The plastic roof of a barn robot's head has a spare 22 mm cable opening, and until someone needs it, it must be shut against rain and hose water. Four M4 screws with 7.6 mm heads surround the opening on a square of 28 mm and pass down through the roof to nuts. A rubber disc 1 mm thick lies between roof and cover, and should be squeezed evenly. Other fittings leave a free circle of 66 mm round the opening's centre. The only load is the pull of the screws. The cover is in plain view, outdoors at times, from −15 to 40 °C. It must come off again if the opening is needed. One per robot, 300 a year.

Four screws have to press soft rubber flat without the cover bulging between them. A flat disc of 1.9 mm S235 is stiff enough over a 28 mm pitch, and the laser cuts it complete. A moulded plastic cap would need a tool for the same job.

The screws lie 19.8 mm from the centre and their heads reach 23.6 mm. A disc of 53 mm diameter leaves 2.9 mm outside them and stays well inside the free circle. Between the opening's edge at 11 mm and the screw holes there is still 6.5 mm of sealing land.

That land seals the opening, but not the screws' own holes. Under bare screw heads, hose water would creep in and down through the roof. So each screw has a bonded sealing washer M4 under its head, at most 9 mm across. It reaches 24.3 mm from the centre and lies wholly on the disc, 2.2 mm inside its edge. It takes up 1 mm of the screw's length, and an M4 x 20 screw still stands 3 mm out of its nut.

The holes are 4.5 mm, the normal clearance for M4. The disc has no top or bottom, so it can't be fitted wrongly. It is powder coated in the head's blue.

The part in FreeCAD (millimetres):

```python
"""Roof cap. It shuts a spare opening in the roof."""

import FreeCAD as App
import Part
from FreeCAD import Vector

G14 = 1.9
CLEAR = {3: 3.4, 4: 4.5, 5: 5.5, 6: 6.6, 8: 9, 10: 11}
SIDES = (1, -1)  # left, right
BLANK_D = 53
BLANK_PATTERN = 28


def grid(across, along, x=0, y=0):
    """The four corners of a screw pattern."""
    return [(x + a * across / 2, y + b * along / 2) for b in SIDES for a in SIDES]


def holes(points, d):
    """Round holes through the sheet."""
    return [Part.makeCylinder(d / 2, t + 2, Vector(x, y, -1)) for x, y in points]


t = G14

disc = Part.makeCylinder(BLANK_D / 2, t)
disc = disc.cut(holes(grid(BLANK_PATTERN, BLANK_PATTERN), CLEAR[4]))  # each is sealed by a bonded washer under its screw's head

result = disc
Part.show(result)
```
